Wanted: a bearing for the hinges of a robot hand. Four finger hinges and the thumb's base have two each, which makes 5,000 a year.

- It sits in milled aluminium, in a 4 mm bore with a recess 5.2 mm across and 0.3 mm deep round its mouth.
- A stainless pivot of 2.97 mm turns in it, through up to 90°, a million times.
- The facing part of a finger hinge passes 0.15 mm from the aluminium face. Aluminium must not rub on aluminium.
- In the fingers the wall is only 1.2 mm thick. Behind it a coil spring begins 1.5 mm from the outer face.
- The worst load is at the thumb's base, where about 140 N is shared by two bearings.
- No upkeep beyond the grease put in at assembly.

Slow, short turns under 70 N suit a plain bronze bush: 70 / (3 × 1.4) is about 17 MPa, which is mild for phosphor bronze with grease.

The flange does the side guiding. It is 5 mm across and 0.4 mm thick in a recess of 0.3 mm, so it stands 0.1 mm proud. That leaves 0.05 mm of play to the facing part, and keeps the two aluminium faces apart.

The overall length is 1.4 mm. In a finger the bush then passes 0.1 mm through the wall, and still ends 0.2 mm short of the spring.

The seat is turned 0.025 mm oversize for a press fit, with a small chamfer to start it. The bore is 3.02 mm before pressing and about 3.00 mm after it, which gives the pivot 0.03 mm of running play.

CAD program (build123d, mm):

```python
"""Pivot bush. z = 0 is the flange's outer face, 0.1 mm outside the aluminium face; z runs into the bore."""

import math
from build123d import *

PRESS = 0.025  # press fits, added to the shaft
LEAD = 0.3
WORM_TIP_D, WORM_TIP_Z = 2, 3.6
WORM_BORE_Z = 2.3
FLANGE_H = 0.4
WORM_BUSH_D, WORM_BUSH_FLANGE_D = 2.8, 3.8
WORM_BUSH_PRESS = 0.016  # r6, a light press for the thin wall round that bush
PIVOT_D = 3
WIDE_D = 3.5
BUSH_D = 4
BUSH_L = 1.4
KNUCKLE_BUSH_L = 3.2
FLANGE_D = 5
WIDE_BUSH_D, WIDE_FLANGE_D = 4.3, 5.4
BUSH_CLOSING = 0.02  # what a bush's bore loses as it is pressed in
END_PLAY = 0.1
THUMB_CHEEK_X = 6.75
THUMB_HEAD_X = 9.1


def outline(points):
    """A face through corners (u, v), or (u, v, radius) where they are rounded."""
    if sum(a[0] * b[1] - a[1] * b[0] for a, b in zip(points, points[1:] + points[:1])) < 0:
        points = points[::-1]
    corners = []
    for before, point, after in zip(points[-1:] + points[:-1], points, points[1:] + points[:1]):
        at, radius = Vector(*point[:2]), point[2] if len(point) > 2 else 0
        back, on = (Vector(*before[:2]) - at).normalized(), (Vector(*after[:2]) - at).normalized()
        half = math.acos(max(-1, min(1, back.dot(on)))) / 2
        reach = radius / math.tan(half)
        corners.append((at + back * reach, at + (back + on).normalized() * (radius / math.sin(half) - radius), at + on * reach) if radius else (at,))
    edges = []
    for corner, following in zip(corners, corners[1:] + corners[:1]):
        if len(corner) == 3:
            edges.append(Edge.make_three_point_arc(*corner))
        if (corner[-1] - following[0]).length > 1e-6:
            edges.append(Edge.make_line(corner[-1], following[0]))
    return Face(Wire(edges))


THUMB_BUSH_L = THUMB_HEAD_X - THUMB_CHEEK_X + FLANGE_H - END_PLAY / 2
BUSHES = {
    "Knuckle bush": (PIVOT_D + BUSH_CLOSING, BUSH_D, KNUCKLE_BUSH_L, FLANGE_D),
    "Pivot bush": (PIVOT_D + BUSH_CLOSING, BUSH_D, BUSH_L, FLANGE_D),
    "Thumb bush": (PIVOT_D + BUSH_CLOSING, BUSH_D, THUMB_BUSH_L, FLANGE_D),
    "Wide bush": (WIDE_D + BUSH_CLOSING, WIDE_BUSH_D, THUMB_BUSH_L, WIDE_FLANGE_D),
    "Worm bush": (WORM_TIP_D + BUSH_CLOSING, WORM_BUSH_D, WORM_TIP_Z - WORM_BORE_Z + FLANGE_H, WORM_BUSH_FLANGE_D),
}


def bush_profile(name):
    hole, seat, length, flange = BUSHES[name]
    nose, outer = min(LEAD, (seat - hole) / 3), seat + (WORM_BUSH_PRESS if name == "Worm bush" else PRESS)
    return [(hole, 0), (flange, 0), (flange, FLANGE_H), (outer, FLANGE_H), (outer, length - nose), (outer - nose, length), (hole, length)]


def make_bush(name):
    with BuildPart() as bush:
        revolve(Plane.XZ * outline([(d / 2, z) for d, z in bush_profile(name)]), Axis.Z)
    return bush.part


knuckle_bush, bush, thumb_bush, wide_bush, worm_bush = map(make_bush, BUSHES)

result = bush
```
